Fourteen joints of a small robot are each driven on one side of their servo. On the other side we need a pivot, so that the bracket is carried at both ends.

Measured from the servo's mid-height: the case ends at 8 mm and has a round recess there, 5.68 mm across and 0.5 mm deep, with an M1.6 thread in its centre, 3.5 mm deep. The bracket's cheek is anodised aluminium, 1 mm thick, with its inner face at 9.75 mm and a 5.8 mm hole. The drive side already fixes the cheek along the axis, so the pivot must not pinch it, but must stop it from springing off.

The joint swings through up to 160 degrees and gets no grease. A fall brings 70 N across the pivot. 28,000 a year.

Acetal runs dry on anodised aluminium and moulds cheaply at 28,000 a year. The journal is 5.6 mm across: it fits the recess, which centres it, and turns in the cheek's hole with 0.2 mm of play. At 70 N the pressure on the 1 mm cheek is 70 / (5.6 × 1) = 12.5 MPa, which acetal bears.

A 9 mm flange overlaps the hole by 1.6 mm all round and keeps the cheek on. It begins 0.35 mm beyond the cheek, so tightening the screw never pinches the joint.

The screw's head sits in a 3.7 mm well and stays below the flange's face. Under it, 3 mm of plastic is clamped against the servo, so a 6 mm screw reaches 3 mm into the 3.5 mm thread.

The mould parts on the flange's rim, which leaves the running faces without a seam.

CAD program (CadQuery, mm):

```python
"""Idler bush. The pivot opposite the horn: screwed into the servo's recess, it turns in the yoke's second cheek."""

import cadquery as cq

CLEAR = 1.8
CASE_TOP = 8
SEAT_DEPTH = 0.5  # the idler bush stands in a recess, so that nothing juts out toward the yoke's cheek
SHEET = 1
YOKE_HALF = 9.75
CAP_D, CAP_T = 9, 1.6
BUSH_D, BUSH_GRIP, END_PLAY = 5.6, 3, 0.35
WELL_D = 3.7
CAP_Z = YOKE_HALF + SHEET + END_PLAY
BUSH_FOOT = CASE_TOP - SEAT_DEPTH
CAP_SEAT = BUSH_FOOT + BUSH_GRIP

bush = (
    cq.Workplane("XZ")
    .moveTo(CLEAR / 2, BUSH_FOOT)
    .lineTo(BUSH_D / 2 - 0.2, BUSH_FOOT)
    .lineTo(BUSH_D / 2, BUSH_FOOT + 0.2)
    .lineTo(BUSH_D / 2, CAP_Z)
    .lineTo(CAP_D / 2, CAP_Z)
    .lineTo(CAP_D / 2, CAP_Z + CAP_T - 0.8)
    .tangentArcPoint((-0.8, 0.8), relative=True)
    .lineTo(WELL_D / 2, CAP_Z + CAP_T)
    .lineTo(WELL_D / 2, CAP_SEAT)
    .lineTo(CLEAR / 2, CAP_SEAT)
    .close()
    .revolve(360, (0, 0, 0), (0, 1, 0))
)

result = bush
```
